The door's cam lock sits in the cabinet's right side, in a skin only 1.5 mm thick. Design the reinforcement behind that skin.

Take the lock's axis as datum; it runs square to the skin. The skin has a 19.3 mm hole there. The lock's barrel is M19 × 1 with two flats 16 apart, which face the kiosk's front and back. A nut 22 across flats tightens from inside. Toward the front, the back of the cabinet's steel front frame lies 20.5 from the axis. Toward the back, a 30 mm square steel post starts at 19. Above and below there is free space.

Worst load: someone pulls the locked door with 200 N. The lock's hook takes that pull 45 mm inboard of the skin. The barrel must not turn when the key does. Quantity: 300 a year.

A 200 N pull at 45 mm is a couple of 9 N m on the lock's seat. Half of it goes each way. In the 1.5 mm skin, over a 64 mm height less the hole, that would be 4,500 / 16.8 mm³ = 268 MPa, more than soft sheet should see.

So the pad is 6 mm S235 plate, where the same sum gives 4,500 / 268 mm³ = 17 MPa. It measures 39.5 × 64 mm and fills the gap between front frame and post exactly. Welded to both and to the skin, it hands the couple to the frame.

The hole is a double D, 19.3 across the round and 16.3 across the flats. It stops the barrel from turning, which the skin's round hole can't. The laser cuts outline and hole together. The corners have a 3 mm radius.

The model, in CadQuery:

```python
"""Lock pad."""

import cadquery as cq

PLATE = 2.5
DOOR_THICK = 50
DOOR_GAP = 3
CAB_Y = DOOR_THICK + DOOR_GAP
TUBE = 30
FRONT_POST_Y = 110
PAD = 6
LOCK_Y = 76
LOCK_D = 19
LOCK_FLATS = 16

back = CAB_Y + PLATE - LOCK_Y
front = FRONT_POST_Y - TUBE / 2 - LOCK_Y

# the cam lock's double-D hole
lock_hole = (
    cq.Workplane("YZ")
    .circle(LOCK_D / 2 + 0.15)
    .extrude(-PAD)
    .intersect(cq.Workplane("YZ").rect(LOCK_FLATS + 0.3, 2 * LOCK_D).extrude(-PAD))
)

pad = (
    cq.Workplane("YZ", origin=(0, (back + front) / 2, 0))
    .rect(front - back, 2 * 32)
    .extrude(-PAD)
    .edges("|X")
    .fillet(3)
    .cut(lock_hole)
)

result = pad
```
